This piece carries a servo motor beside a hollow reducer, lets the fitter tension the belt between them, and leads the motor's heat into the casting. Two per robot, 600 a year.

Datum: the reducer's axis, x toward the motor.
- Four aluminium pillars, 17 or 24 mm across, end in one plane at radius 79 mm, at ±30° and ±90°. An M6 screw goes into or through each.
- The motor's axis is at x = 54.3 mm. Its pilot is 50 mm across and 2.5 mm high, with four M5 screws on a 70 mm circle at 45°; its flange is 7 mm thick.
- A cable tube, 43 mm across, passes through at the datum and turns there.
- A post with an M5 stud for a cable clip stands at (13.5, 36).
- Another post passes by at (−68, −40).
- In one of the two places, four cast ribs run along the wall and reach in to radius 84 mm, at ±60° and ±135°.

Everything must go in through a 184 mm round opening. Allow 500 N of belt load on the shaft.

Heat picks the material: 5052 aluminium conducts more than twice as well as steel. The plate is 8 mm thick, laser cut, tapped and left bare, so it adds no paint between motor and pillars. The thickness also gives the M5 motor screws 7 mm of thread.

Belt tension comes from four slots, 6.6 mm wide, that let the plate slide 1.5 mm either way along x. Four M6 screws at about 6 kN each hold it by friction with 4 × 6 × 0.15 = 3.6 kN, against 0.5 kN.

The tube's hole is 48 mm, so 1 mm of air remains at full slide. The motor's hole is 50.2 mm, which leaves a 5.2 mm web between the two. The rim is trimmed to a radius of 88.5 mm, so the plate passes the 92 mm radius of the opening. Its two slanted edges lie 79 mm from the datum and clear the ribs at ±60° by 4 mm, even at full slide. On the side away from the motor only a rounded tongue round the tube remains, well clear of the passing post.

CAD program (build123d, mm):

```python
"""Main motor plate. Carries the motor of J1 or J2 on four posts or ribs, spreads its heat to them, and slides to tension the belt."""

import math
from typing import NamedTuple
from build123d import *

PITCH = {3: 0.5, 4: 0.7, 5: 0.8, 6: 1, 8: 1.25, 12: 1.75}
CLEAR = {3: 3.4, 4: 4.5, 5: 5.5, 6: 6.6, 8: 9, 12: 13.5}


class Reducer(NamedTuple):
    """Hollow strain wave unit: the flange seats on z = 0 and the output looks up."""

    size: int
    ratio: int
    flange: float
    flange_t: float
    flange_pcd: float
    flange_m: int
    body: float
    depth: float
    output: float
    output_z: float
    output_pcd: float
    output_m: int
    bore: float
    shaft: float
    input: float
    input_z: float
    input_pcd: float
    input_m: int


class Motor(NamedTuple):
    """AC servo motor with brake and encoder: the flange lies on z = 0 and the shaft looks up."""

    frame: float
    length: float
    flange_t: float
    pilot: float
    pcd: float
    m: int
    screws: int
    shaft: float
    shaft_l: float
    key: float


class Stage(NamedTuple):
    """3MGT belt stage: teeth of both pulleys and of the belt, its width, and the distance between the shafts."""

    driven: int
    driver: int
    teeth: int
    width: float
    centres: float


SIZE_40 = Reducer(40, 50, 175, 14, 158, 6, 140, 40, 118, 30, 88, 6, 46, 55, 64, -48, 55, 4)
MOTOR_600 = Motor(60, 160, 7, 50, 70, 5, 4, 14, 30, 5)
MOTOR_400 = MOTOR_600._replace(length=135)
MAIN_STAGE = Stage(72, 36, 92, 15, 54.3)
BULKHEAD, MAIN_POST, MAIN_PLATE_T, MAIN_TIE_AT = 22, 47, 8, (13.5, 36)
MAIN_PLATE_R, MAIN_POST_ANGLES = 88.5, (-90, -30, 30, 90)
MAIN_MOTOR_Z = -BULKHEAD - MAIN_POST - MAIN_PLATE_T
SLOT_TRAVEL = 3  # to tension a belt
MAIN_TUBE = (44, 38, 108)
X = Vector(1, 0, 0)
Z = Vector(0, 0, 1)


def level(z, x=0, y=0):
    return Plane((x, y, z), X, Z)


def polar(radius, aside, angle):
    """The point that lies so far out along a ray, and so far to its left."""
    c, s = math.cos(math.radians(angle)), math.sin(math.radians(angle))
    return radius * c - aside * s, radius * s + aside * c


class Holes(NamedTuple):
    """Like holes in one face. The plane lies on their mouths (on the floor of a spot face) and looks out of the piece."""

    kind: str  # plain, tapped, reamed, sunk (countersunk for a screw of size d) or spot
    plane: Plane
    points: list
    d: float
    depth: float
    blind: bool = False
    pitch: float = 0

    def places(self, lift=0):
        return [self.plane.location * Pos(u, v, lift) for u, v in self.points]

    def clearance(self, t, kind="plain"):
        """The holes for these screws in a piece of thickness t that lies on this face."""
        return Holes(kind, self.plane.offset(t), self.points, self.d if kind == "sunk" else CLEAR[self.d], t)

    def spot(self, d, depth):
        return Holes("spot", self.plane, self.points, d, depth)

    def first(self):
        return self._replace(points=self.points[:1])

    def from_behind(self):
        plane = Plane(self.plane.offset(-self.depth).origin, self.plane.x_dir, -self.plane.z_dir)
        return self._replace(plane=plane, points=[(u, -v) for u, v in self.points])


def tapped(plane, points, m, depth, blind=False, pitch=None):
    return Holes("tapped", plane, points, m, depth, blind, pitch or PITCH[m])


def on_circle(pcd, angles):
    return [polar(pcd / 2, 0, a) for a in angles]


def ring(pcd, count, start=0):
    return on_circle(pcd, [start + 360 * k / count for k in range(count)])


def flipped(plane):
    return Plane(plane.origin, plane.x_dir, -plane.z_dir)


def motor_threads(motor, plane, depth, start=45):
    return tapped(plane, ring(motor.pcd, motor.screws, start), motor.m, depth)


CENTRE = [(0, 0)]
MAIN_POST_THREADS = tapped(flipped(level(-BULKHEAD)), on_circle(SIZE_40.flange_pcd, MAIN_POST_ANGLES), 6, 9)
MAIN_MOTOR_THREADS = motor_threads(MOTOR_400, flipped(level(MAIN_MOTOR_Z, MAIN_STAGE.centres)), MAIN_PLATE_T)
MAIN_TIE_THREAD = tapped(flipped(level(MAIN_MOTOR_Z, *MAIN_TIE_AT)), CENTRE, 5, MAIN_PLATE_T)


def outline(points):
    """A sketch through (u, v) or (u, v, corner radius)."""
    with BuildSketch() as sketch:
        Polygon(*[p[:2] for p in points], align=None)
        for u, v, radius in (p for p in points if len(p) == 3):
            fillet(sketch.vertices().sort_by_distance((u, v, 0))[0], radius)
    face = sketch.face()
    return face if face.normal_at().Z > 0 else -face


def turned(profile, plane=Plane.XY):
    """A solid of revolution about the plane's normal, through (radius, height) or (radius, height, corner radius)."""
    section = Plane(plane.origin, plane.x_dir, -plane.y_dir) * outline(profile)
    with BuildPart() as part:
        revolve(section, Axis(plane.origin, plane.z_dir))
    return part.part


def drill(*patterns):
    for holes in patterns:
        r, depth = holes.d / 2, holes.depth
        if holes.kind == "spot":
            profile = [(r, 0), (r, depth)]
        elif holes.kind == "sunk":
            head, bore = 1.12 * holes.d, CLEAR[holes.d] / 2
            profile = [(head, 0), (bore, bore - head), (bore, -depth)]
        elif holes.blind:
            core, run_out = (r - holes.pitch / 2, 2.5 * holes.pitch) if holes.pitch else (r - 0.1, 0.8)
            profile = [(r, 0), (r, -depth), (core, -depth), (core, -depth - run_out)]
        else:
            profile = [(r, 0), (r, -depth)]
        tool = turned([(0, 0), *profile, (0, profile[-1][1])])
        add([place * tool for place in holes.places()], mode=Mode.SUBTRACT)


def lift(threads, gap):
    """A cover stands off its seat by its squeezed gasket."""
    return Pos(gap * threads.plane.z_dir)


posts = MAIN_POST_THREADS.points
half = [(100, 34), (-10, 97), (-10, 48, 8), (-34, 18, 12)]
with BuildPart() as part:
    with BuildSketch(level(MAIN_MOTOR_Z)):
        add(outline(half + [(p[0], -p[1], *p[2:]) for p in reversed(half)]))
        Circle(MAIN_PLATE_R, mode=Mode.INTERSECT)
    extrude(amount=MAIN_PLATE_T)
    with BuildSketch(level(MAIN_MOTOR_Z)):
        Circle(MAIN_TUBE[0] / 2 + 2)
        with Locations((MAIN_STAGE.centres, 0)):
            Circle(MOTOR_400.pilot / 2 + 0.1)
        with Locations(*posts):
            SlotCenterToCenter(SLOT_TRAVEL, CLEAR[6])
    extrude(amount=MAIN_PLATE_T, mode=Mode.SUBTRACT)
    drill(MAIN_MOTOR_THREADS, MAIN_TIE_THREAD)

result = part.part
```
